On our air-driven rehabilitation glove, the thumb's supply tube leaves the cuff at the back and loops round the edge of the hand. Carers should be able to tell it from the others at a glance, so it gets a mark of its own.

The tube is polyurethane, 5 mm outside. The mark sits with its middle 12.7 mm from the face of the thumb's valve, measured along the tube, and must not touch that face. To the side there is free air for 30 mm. It has to carry a printed sign 10 mm across, readable from one side, and must not slide or turn when the tube is handled. It goes on by hand after the tube is fitted at both ends. Indoor use, wiped now and then; 20,000 a year.

Both ends of the tube are already taken, so nothing can be threaded over it. A self-adhesive flag with a tail that wraps round the tube solves that.

White PET film, 0.3 mm thick, keeps the flag flat and stands wiping, but it is too stiff for the tail. Bent round the tube to a radius of 2.65 mm, it is strained 0.15 / 2.65 = 5.7% at its faces. PET film yields at about 2.5%, so a tail of it keeps only part of the bend, springs back toward a radius of about 7 mm and peels its own end off. The film is therefore 0.05 mm, which has 1/216 of the stiffness and is strained only 0.025 / 2.525 = 1%. Under the flag alone it has a backing of 0.25 mm PET, which keeps the flag at 0.3 mm and covers its adhesive. The backing starts 1.5 mm from the line where the flag leaves the tube, since nearer than 1.1 mm it would run into the tube. Over that 1.5 mm the bare film carries the flag, which sags by about 3 degrees under its own 0.1 g. The backing is laid on as a strip with a straight edge, and then both are cut on a steel-rule die in one outline.

The tail is 9 mm wide and goes 300 degrees round. That bonds 13.1 x 9 = 118 mm2 to the tube, and the 60 degrees left open keep the tail's end from riding up on the flag. The flag leaves the tube at a tangent and ends in a disc of 15 mm, which leaves 2.5 mm round the sign.

The disc is set 3 mm toward the valve. It reaches 10.5 mm that way from the tail's middle, so about 2 mm stay free before the valve's face.

CAD program (FreeCAD, mm):

```python
"""Label. A self-adhesive flag, its tail wrapped round the thumb's tube; z along the tube's axis toward the valve, 0 at the tail's middle, so the valve's face is at z = 12.7."""

import math

import FreeCAD as App
import Part
from FreeCAD import Vector

TUBE_D = 5
LABEL_T = 0.05  # the film, thin enough to stay wrapped
BACKING_T = 0.25  # under the flag alone
BACKING_AT = 1.5  # from the tangent line, clear of the tube's round
LABEL_W = 9
LABEL_D = 15
LABEL_REACH = 16
LABEL_RISE = 3
LABEL_WRAP = 300

radius = TUBE_D / 2


def flag_face(start):
    """The flag's outline at the tube's tangent plane: a strip from x = start, running into the disc."""
    y = -radius
    half_w = LABEL_W / 2
    disc_r = LABEL_D / 2
    # the strip's lower edge is tangent to the disc, its upper edge meets it here
    meet_x = LABEL_REACH - math.sqrt(disc_r**2 - (half_w - LABEL_RISE) ** 2)
    low_start = Vector(start, y, -half_w)
    low_end = Vector(LABEL_REACH, y, LABEL_RISE - disc_r)
    far = Vector(LABEL_REACH + disc_r, y, LABEL_RISE)
    high_end = Vector(meet_x, y, half_w)
    high_start = Vector(start, y, half_w)
    return Part.Face(Part.Wire([
        Part.LineSegment(low_start, low_end).toShape(),
        Part.Arc(low_end, far, high_end).toShape(),
        Part.LineSegment(high_end, high_start).toShape(),
        Part.LineSegment(high_start, low_start).toShape(),
    ]))


film = flag_face(0).extrude(Vector(0, -LABEL_T, 0))
backing = flag_face(BACKING_AT).extrude(Vector(0, BACKING_T, 0))  # the backing, on the film's adhesive side

tail = Part.Face(Part.makePolygon([
    Vector(0, -radius - LABEL_T, -LABEL_W / 2),
    Vector(0, -radius, -LABEL_W / 2),
    Vector(0, -radius, LABEL_W / 2),
    Vector(0, -radius - LABEL_T, LABEL_W / 2),
    Vector(0, -radius - LABEL_T, -LABEL_W / 2),
]))
wrap = tail.revolve(Vector(0, 0, 0), Vector(0, 0, -1), LABEL_WRAP)

label = film.multiFuse([backing, wrap]).removeSplitter()

result = label
Part.show(result)
```
